- Keeps an encoder's body from turning while its hub rides on a servo motor's shaft.
- Datum: flat rear face of the motor's end shield, and the shaft axis.
- Shield: two M3 threads, opposite each other at 26 mm radius. A surrounding wall stands at 31 mm radius.
- Encoder: face 5.3 mm behind the datum; two M2.5 threads at 14.5 mm radius, a quarter-turn from the M3 ones. Washers 0.5 mm thick lie against its face. Screw heads are 2.5 mm high.
- The encoder's hub, 14 mm across, comes through the middle.
- Load: 0.05 N m of drag, both ways.
- Heat moves the shaft about 0.1 mm lengthwise; the encoder must follow without strain.
- Angle adjustable by at least 3° each way.
- 20,000 a year.

The part must be stiff in rotation and soft lengthwise. A thin sheet does both: it bends easily out of its plane and hardly at all within it. I use 0.3 mm spring stainless, stamped and given four bends in a progressive die.

A middle plate with an 18 mm hole clears the hub by 2 mm all round. Two arms 12 mm wide run out to legs and feet. The part is 4.8 mm high, and the washers make up the 5.3 mm. They also hold the plate off the encoder's face, so it can flex both ways. The M2.5 heads have 4.5 mm of room on the shield side.

The drag puts only about 1 N on each foot. The feet have slots with 3 mm between end centres. At 26 mm radius, 1.5 mm each way is 3.3° of adjustment. They end 29.6 mm out, inside the wall. Inner bend radii of 1.8 mm are six times the thickness, which suits hard spring strip.

The model, in FreeCAD:

```python
"""Encoder bracket."""

import math
import FreeCAD as App
import Part
from FreeCAD import Vector

CLEAR = {2.5: 2.9, 3: 3.4, 4: 4.5}
FOOT_R = 26  # encoder bracket's screws
BRACKET_T = 0.3
BRACKET_H = 4.8
BRACKET_RING = (38, 18)
BRACKET_ARM = 12
BRACKET_LEG = 20.3  # outside of the leg
BRACKET_END = 29.6
BRACKET_BEND = 1.8
BRACKET_R = 2
FOOT_SLOT = 3  # between end centres: lets the encoder turn by 3.3 degrees each way
ENCODER_SCREW_R = 14.5


def outline(corners):
    """A face from corners (x, y) or (x, y, radius)."""
    spots, runs = [Vector(c[0], c[1], 0) for c in corners], []
    for k, here in enumerate(spots):
        radius = corners[k][2] if len(corners[k]) > 2 else 0
        if not radius:
            runs.append((here,))
            continue
        back = (spots[k - 1] - here).normalize()
        on = (spots[(k + 1) % len(spots)] - here).normalize()
        half = back.getAngle(on) / 2
        reach = radius / math.tan(half)
        middle = (back + on).normalize() * (radius / math.sin(half) - radius)
        runs.append((here + back * reach, here + middle, here + on * reach))
    edges = []
    for run, following in zip(runs, runs[1:] + runs[:1]):
        if len(run) == 3:
            edges.append(Part.Arc(*run).toShape())
        if (following[0] - run[-1]).Length > 1e-6:
            edges.append(Part.LineSegment(run[-1], following[0]).toShape())
    return Part.Face(Part.Wire(edges))


def bracket_side(inset):
    """One leg, as (y, z): the face toward the encoder (0) or the one toward the shield."""
    leg, outer, inner = BRACKET_LEG - inset, BRACKET_BEND + BRACKET_T - inset, BRACKET_BEND + inset
    return [(leg, inset - BRACKET_H, outer), (leg, inset - BRACKET_T, inner), (BRACKET_END, inset - BRACKET_T)]


def bracket_plan():
    half, ring = BRACKET_ARM / 2, BRACKET_RING[0] / 2
    shoulder = BRACKET_LEG - 4
    quarter = [(ring, 4), (half + 2, shoulder - 1, BRACKET_R), (half, shoulder, BRACKET_R / 2), (half, BRACKET_END, BRACKET_R)]
    side = quarter + [(-p[0], *p[1:]) for p in quarter[::-1]]
    return side + [(-p[0], -p[1], *p[2:]) for p in side]


def across(inset):
    side = bracket_side(inset)
    return [(-p[0], *p[1:]) for p in side[::-1]] + side


def slot(length, width, centre):
    """A face with round ends, long in x; length is between the end centres."""
    x, r = length / 2, width / 2
    a, b = Vector(-x, -r, 0), Vector(x, -r, 0)
    c, d = Vector(x, r, 0), Vector(-x, r, 0)
    face = Part.Face(Part.Wire([
        Part.LineSegment(a, b).toShape(),
        Part.Arc(b, Vector(x + r, 0, 0), c).toShape(),
        Part.LineSegment(c, d).toShape(),
        Part.Arc(d, Vector(-x - r, 0, 0), a).toShape(),
    ]))
    return face.translated(centre)


# bent strip: profile in the YZ plane, extruded along x
profile = outline(across(0) + across(BRACKET_T)[::-1])
profile.Placement = App.Placement(Vector(-BRACKET_RING[0] / 2, 0, 0), App.Rotation(Vector(1, 1, 1), 120))
strip = profile.extrude(Vector(BRACKET_RING[0], 0, 0))

plan = outline(bracket_plan()).extrude(Vector(0, 0, -BRACKET_H))

bottom, depth = -BRACKET_H - 1, BRACKET_H + 2
holes = [Part.makeCylinder(BRACKET_RING[1] / 2, depth, Vector(0, 0, bottom))]
for x in (ENCODER_SCREW_R, -ENCODER_SCREW_R):
    holes.append(Part.makeCylinder(CLEAR[2.5] / 2, depth, Vector(x, 0, bottom)))
for y in (FOOT_R, -FOOT_R):
    holes.append(slot(FOOT_SLOT, CLEAR[3], Vector(0, y, bottom)).extrude(Vector(0, 0, depth)))

bracket = strip.common(plan).cut(holes).removeSplitter()

result = bracket
Part.show(result)
```
